Front end shield of a servo motor. It bolts the motor to a machine and carries the fixed shaft bearing. z = 0 is the mounting face, positive to the rear.

- Machine: 130 j6 pilot, 4 mm high; four M12 bolts on a 215 mm circle at 45°.
- Motor housing: end face at z = 17, bore 170 mm, M8 threads at x ±78.5, y ±55. A 3 mm dowel stands 4 mm out of the end face at x 78, y 44. The joint is sealed by an O-ring of 2 mm cord.
- Bearing 40 x 90 x 23, front face at z = 12, with a circlip ahead of it. A flat ring behind clamps it; the ring has M5 threads on a 102 mm circle at 45°. Its screws come from the front, with copper sealing washers 5 x 9 x 1 under their heads to keep coolant out of the holes.
- Lip seal 40 x 55 x 7.
- The customer's hub, up to 116 mm across, seats on the shaft's shoulder at z = 0 and must touch nothing else.
- Loads: 2,900 N radial at the bearing, 110 N m about the shaft.
- Coolant mist, IP65. Keep within a 225 mm square. We need 2,000 a year.

Ribs, pockets and a hub on both sides of one plate suit gravity die casting in A356. The fits are then turned, the second side on the finished spigot, so that pilot, seal and bearing run true to each other.

The plate is 192 mm square and 17 mm thick. M8 heads sink into 9 mm counterbores and stay below the mounting face, with 8 mm of metal under them. A pocket behind leaves 10 mm of plate, tied to the hub by eight ribs 6 mm wide.

The hub ends at z = 34.8, while the bearing ends at 35. The outer ring stands 0.2 mm proud, so the clamping ring presses on the bearing and not on the hub.

Inside the pilot, the seal's boss starts at z = 1 and the ribs lie deeper. The M5 heads have 7 mm deep spot-faces. The customer's hub therefore meets only the shaft's shoulder. The spigot, 169.92 mm, carries the O-ring groove.

CAD program (build123d, mm):

```python
"""Flange shield."""

import math
from build123d import *

FLANGE, FLANGE_T, FLANGE_CORNER = 192, 17, 19
MOUNT_PCD, MOUNT_HOLE, FLANGE_BREAK = 215, 14, 0.6
PILOT_D, PILOT_H = 130, 4
TIE_X = 78.5
TIE_Y = 55
TIE_D = 8
TIES = [(sx * TIE_X, sy * TIE_Y) for sx, sy in ((1, 1), (-1, 1), (-1, -1), (1, -1))]
TIE_CBORE_D = 15
TIE_CBORE_H = 9
DOWEL_X = 78
DOWEL_Y = -44
DOWEL_L = 10
DOWEL_IN = 6
DOWEL_LOOSE = 3.3
FRONT_DOWEL = (DOWEL_X, -DOWEL_Y)
SPIGOT_D = 169.92
SPIGOT_L = 9
SPIGOT_IN_R = 79
LEAD = 1  # lead-in chamfer of seats and spigots
GLAND_W = 2.65
GLAND_DEPTH = 1.5
GLAND_AT = 2
STOCK, DRAFT, ROOT_R = 1.5, 2, 1.5  # gravity die castings
CLEARANCE = {3: 3.4, 4: 4.5, 5: 5.5, 8: 9}
SEAL_D, SEAL_W, SEAL_Z, SEAL_STOP_D = 55, 7, 1, 46  # seal, boss, ribs and screws lie SEAL_Z or more behind the shaft's shoulder, so that a hub seats on it
FRONT_BEARING, FRONT_BEARING_Z = (40, 90, 23), 12  # 6308
FRONT_BEARING_END = FRONT_BEARING_Z + FRONT_BEARING[2]
FRONT_HUB_R, FRONT_HUB_END = 57, FRONT_BEARING_END - 0.2  # the outer ring stands proud, so that the retainer clamps it
CLIP_ROOM_D, CLIP_ROOM_Z = 78, 9.5
RECESS_R, RECESS_Z, POCKET_Z, SHIELD_RIBS, SHIELD_RIB_W = (34, 59), 4.5, 10, 8, 6
RETAINER_PCD = 102
RETAINER_SCREW = 5
RETAINER_SPOT_D = 11
RETAINER_SPOT_Z = 7


def lean(height, angle=DRAFT):
    """How far a drafted wall moves over this height."""
    return height * math.tan(math.radians(angle))


def half_section(points, plane=Plane.XZ):
    """A face through (radius, z) points, to be revolved; a third number rounds that corner."""
    with BuildSketch() as face:
        Polygon(*[p[:2] for p in points], align=None)
        for p in points:
            if len(p) == 3:
                fillet(face.vertices().sort_by_distance((*p[:2], 0))[0], p[2])
    return plane * face.sketch


def gland(diameter, face, way):
    """Profile points of the O-ring groove in a spigot that leaves a face along way, from the face outward."""
    r, floor = diameter / 2, round(diameter) / 2 - GLAND_DEPTH
    a, b = face + way * GLAND_AT, face + way * (GLAND_AT + GLAND_W)
    return [(r, a), (floor, a), (floor, b), (r, b)]


def spigot_cut(diameter, face, length, way):
    """What the lathe takes off round a spigot: shoulder, O-ring groove, lead-in and end face."""
    r, end, far = diameter / 2, face + way * length, 140
    return [(far, face), (r, face), *gland(diameter, face, way), (r, end - way * LEAD), (r - LEAD / 2, end), (r - 9, end), (r - 9, end + way * 4), (far, end + way * 4)]


def drilled(diameter, depth):
    with BuildPart() as hole:
        revolve(half_section([(0, 0), (diameter / 2, 0), (diameter / 2, -depth), (0, -depth - lean(diameter / 2, 20))]), Axis.Z)
    return hole.part


def facing(z, way):
    """The plane at z whose normal points along way, with its origin on the axis."""
    return Plane((0, 0, z), (1, 0, 0), (0, 0, way))


def drafted(plane, sketch, height, angle=DRAFT):
    """A sketch raised from a plane, with draft."""
    with BuildPart() as body:
        extrude(sketch, height, taper=angle)
    return plane * body.part


def inside_corners(part):
    """The edges at which two faces meet in a sharp, hollow corner."""
    sides = {}
    for face in part.faces():
        for edge in face.edges():
            sides.setdefault(edge, []).append(face.normal_at(edge @ 0.5))
    return [edge for edge, normals in sides.items() if normals[0].cross(normals[-1]).dot(edge % 0.5) < -0.2]


def spokes(plane, radii, count, start, width, height):
    """Radial ribs that stand on a plane between two radii."""
    with BuildSketch() as ribs:
        with PolarLocations(sum(radii) / 2, count, start):
            Rectangle(radii[1] - radii[0], width)
    return drafted(plane, ribs.sketch, height)


def flange_outline():
    """The plate on the die's parting."""
    with BuildSketch() as plate:
        Rectangle(FLANGE + 2 * lean(STOCK), FLANGE + 2 * lean(STOCK))
        chamfer(plate.vertices(), FLANGE_CORNER)
        fillet(plate.vertices(), 4)
    return plate.sketch


def flange_shield_casting():
    """As it leaves the die, which parts at the back of the plate."""
    front, back, nose, hub = -STOCK, FLANGE_T + STOCK, -PILOT_H - STOCK, FRONT_HUB_END + STOCK
    pilot, spigot, lip = PILOT_D / 2 + STOCK, SPIGOT_D / 2 + STOCK, FLANGE_T + SPIGOT_L + STOCK
    bore, seat, floor = SEAL_STOP_D / 2 - STOCK, FRONT_BEARING[1] / 2 - STOCK, FRONT_BEARING_Z + STOCK
    with BuildPart() as casting:
        add(drafted(facing(back, -1), flange_outline(), back - front))
        revolve(half_section([(0, nose), (pilot, nose), (pilot + lean(front - nose), front), (spigot, back), (spigot + lean(lip - back), back), (spigot, lip),
                              (FRONT_HUB_R + lean(hub - lip), lip), (FRONT_HUB_R, hub), (0, hub)]), Axis.Z)
        # Ribbed recess inside the pilot, ribbed pocket behind it and the cored hub
        (inner, outer), boss = RECESS_R, SEAL_Z - STOCK
        revolve(half_section([(0, nose), (0, boss), (inner, boss), (inner + lean(RECESS_Z - boss), RECESS_Z, 2), (outer - lean(RECESS_Z - nose), RECESS_Z, 2), (outer, nose)]), Axis.Z, mode=Mode.SUBTRACT)
        revolve(half_section([(FRONT_HUB_R + lean(hub - lip), lip), (FRONT_HUB_R + lean(hub - POCKET_Z), POCKET_Z, 3), (SPIGOT_IN_R - lean(lip - POCKET_Z), POCKET_Z, 3), (SPIGOT_IN_R, lip)]), Axis.Z, mode=Mode.SUBTRACT)
        add(spokes(facing(RECESS_Z + 1, -1), (inner - 1, outer + 1), SHIELD_RIBS, 180 / SHIELD_RIBS, SHIELD_RIB_W, RECESS_Z - SEAL_Z + 0.5))
        add(spokes(facing(POCKET_Z - 1, 1), (FRONT_HUB_R - 1, SPIGOT_IN_R + 1), SHIELD_RIBS, 0, SHIELD_RIB_W, 14))
        revolve(half_section([(0, nose), (bore, nose), (bore - lean(floor - nose), floor), (seat - lean(hub - floor), floor, 2), (seat, hub), (0, hub)]), Axis.Z, mode=Mode.SUBTRACT)
        fillet(inside_corners(casting.part), ROOT_R)
    return casting.part


def flange_back(shield):
    """The outline of the plate's back face."""
    return shield.faces().filter_by(Plane.XY).filter_by_position(Axis.Z, FLANGE_T - 0.1, FLANGE_T + 0.1).sort_by(SortBy.AREA)[-1].outer_wire()


pilot, boss, seal, seat = PILOT_D / 2, RECESS_R[0] + 2, SEAL_D / 2, FRONT_BEARING[1] / 2
with BuildPart() as shield:
    add(flange_shield_casting())
    # Mounting face and pilot; back face and spigot
    revolve(half_section([(0, -10), (140, -10), (140, 0), (pilot, 0), (pilot, LEAD - PILOT_H), (pilot - LEAD, -PILOT_H), (0, -PILOT_H)]), Axis.Z, mode=Mode.SUBTRACT)
    revolve(half_section(spigot_cut(SPIGOT_D, FLANGE_T, SPIGOT_L, 1)), Axis.Z, mode=Mode.SUBTRACT)
    # Face of the seal's boss, seal seat, room for the circlip, bearing seat and the hub's end
    revolve(half_section([(0, -PILOT_H), (boss, -PILOT_H), (boss, SEAL_Z), (seal + LEAD / 2, SEAL_Z), (seal, SEAL_Z + LEAD), (seal, SEAL_Z + SEAL_W), (SEAL_STOP_D / 2, SEAL_Z + SEAL_W),
                          (SEAL_STOP_D / 2, CLIP_ROOM_Z), (CLIP_ROOM_D / 2, CLIP_ROOM_Z), (CLIP_ROOM_D / 2, FRONT_BEARING_Z), (seat, FRONT_BEARING_Z), (seat, FRONT_HUB_END - LEAD), (seat + LEAD, FRONT_HUB_END),
                          (SPIGOT_IN_R, FRONT_HUB_END), (SPIGOT_IN_R, 40), (0, 40)]), Axis.Z, mode=Mode.SUBTRACT)
    chamfer(flange_back(shield.part).edges(), FLANGE_BREAK)
    with Locations((0, 0, FLANGE_T)):
        with PolarLocations(MOUNT_PCD / 2, 4, 45):
            CounterSinkHole(MOUNT_HOLE / 2, MOUNT_HOLE / 2 + FLANGE_BREAK, counter_sink_angle=90)
    with Locations(facing(0, -1)):
        with Locations(*TIES):
            CounterBoreHole(CLEARANCE[TIE_D] / 2, TIE_CBORE_D / 2, TIE_CBORE_H)
    with Locations(facing(0, -1)):  # retainer screws
        with PolarLocations(RETAINER_PCD / 2, 4, 45):
            CounterBoreHole(CLEARANCE[RETAINER_SCREW] / 2, RETAINER_SPOT_D / 2, RETAINER_SPOT_Z)
    with Locations((*FRONT_DOWEL, FLANGE_T)):
        add(drilled(DOWEL_LOOSE, DOWEL_L - DOWEL_IN + 1), mode=Mode.SUBTRACT)

result = shield.part
```
